Four small rollers per robot press the lower run of the track belts onto solar modules. That is 1,200 a year.

Each turns between two cheeks whose inner faces are 80 apart; take the middle between them as datum. The axle is fixed and carries ball bearings of 8 x 22 x 7, one at each end of the roller. It lies 30 mm above the tips of the belt's teeth. The belt's centre guide runs 2.6 mm to one side of the datum. It is 13 wide at its root, 8 at its tip, and reaches 4 mm past the tooth tips.

A spring loads the roller with 46 N. When the robot stands on a module's frame, one roller may carry 220 N. Belt speed is 44 m/min. The roller is sprayed with dirty water and never greased.

The axle's height sets the diameter at 60. At 44 m/min that is about 233 rpm, which is easy for the bearings. I turn the roller from acetal rod: it won't rust, and it runs on the belt's teeth without grease.

A length of 76 supports as much of the belt as the cheeks allow and leaves 2 mm at each end.

The bearing seats are 21.91 across and 7 deep, a press fit of 0.09, with an 18 mm bore behind them as a shoulder. The second seat is bored in soft jaws after turning the piece round.

The guide's groove is 2.6 off the middle, where the guide runs. It is 4.5 deep, 0.5 more than the guide needs, and 8.6 wide at its floor. That leaves 16.5 mm of acetal to the bore, so 220 N is no concern. Both rims are chamfered by 1 mm.

The part in FreeCAD (millimetres):

```python
"""Roller."""

import math
import FreeCAD as App
import Part
from FreeCAD import Vector

PLASTIC_PRESS = 0.09
EDGE = 0.5  # lead-in chamfer
TOOTH_H = 2.5
GROOVE_FLOOR, GROOVE_DEPTH, GROOVE_FLANK = 8.6, 7, 20  # measured from the belt's tooth roots
ROLLER_BEARING = (8, 22, 7)
SEAT_STEP = 4  # how much smaller the bore behind a seat is
ROLLER_D = 60
ROLLER_L = 76
FORK_SHIFT = 2.6


def turned(*points):
    """A profile of (radius, z) points revolved about Z."""
    corners = [Vector(x, 0, z) for x, z in points]
    profile = Part.Face(Part.makePolygon(corners + corners[:1]))
    return profile.revolve(Vector(0, 0, 0), Vector(0, 0, 1), 360)


def guide_groove(r, z, sunk=0):
    """The groove for the belt's guide in a wheel of radius r; sunk is how much of its depth the belt's teeth take up."""
    floor = r - GROOVE_DEPTH + sunk
    mouth = GROOVE_FLOOR / 2 + (r + 1 - floor) * math.tan(math.radians(GROOVE_FLANK))
    return turned((floor, z - GROOVE_FLOOR / 2), (r + 1, z - mouth), (r + 1, z + mouth), (floor, z + GROOVE_FLOOR / 2))


r = ROLLER_D / 2
length = ROLLER_L
bearing = ROLLER_BEARING
groove_z = FORK_SHIFT

seat, bore = bearing[1] - PLASTIC_PRESS, bearing[1] - SEAT_STEP
end = length / 2
shoulder = end - bearing[2]

roller = turned(
    (bore / 2, -shoulder),
    (seat / 2, -shoulder),
    (seat / 2, -end + EDGE),
    (seat / 2 + EDGE, -end),
    (r - 1, -end),
    (r, -end + 1),
    (r, end - 1),
    (r - 1, end),
    (seat / 2 + EDGE, end),
    (seat / 2, end - EDGE),
    (seat / 2, shoulder),
    (bore / 2, shoulder),
)

result = roller.cut(guide_groove(r, groove_z, TOOTH_H))
Part.show(result)
```
